Between a robot's shoulder and elbow we need a straight, hollow member. The fittings at its two ends have shoulders 434 mm apart, and your part fills that length. Each fitting enters it by 25 mm and is bonded there. Both will be turned to suit the section you choose, and they carry all screws and dowels.

The elbow's bracket is 67 mm across; don't exceed it. A 4.4 mm harness runs through the middle, with a plug 14 x 5 mm that must pass.

The worst bending moment is 157 Nm, at the shoulder end, in any direction. Any bending shows at the tool, about a metre from the shoulder, so make it stiff for its weight. It works indoors, and people may touch it. The yearly need is 200.

With the end details in the fittings, this can be a plain length of round tube. At 200 a year I saw it from 6061-T6 stock and anodise it black. A round section is equally stiff in every direction, and turned fittings suit it.

I take 64 mm outside, just under the 67 mm limit, with a 2.5 mm wall. It weighs 483 mm² × 434 mm × 2.7 g/cm³ = 0.57 kg.

The worst moment gives 157,000 / 7,150 = 22 MPa, so strength isn't the limit. Stiffness is: a 50 mm tube with the same wall would have only 46 % of it.

The 59 mm bore passes the plug easily. It also gives each bond a wide ring, about 4,600 mm² over the 25 mm lap.

The part in OpenSCAD (millimetres):

```openscad
// Upper arm tube.

$fn = 192;

UPPER_ARM = 560;
LARGE_FOOT = 56.5;
MEDIUM_FOOT = 37.5;
TUBE_D = 64;
TUBE_WALL = 2.5;
FLARE = 30;
PLUG_RIM = 2;
UPPER_TUBE = UPPER_ARM - LARGE_FOOT - FLARE - MEDIUM_FOOT - PLUG_RIM;

module tube(d, wall, length) {
    linear_extrude(length)
        difference() {
            circle(d = d);
            circle(d = d - 2 * wall);
        }
}

tube(TUBE_D, TUBE_WALL, UPPER_TUBE);
```
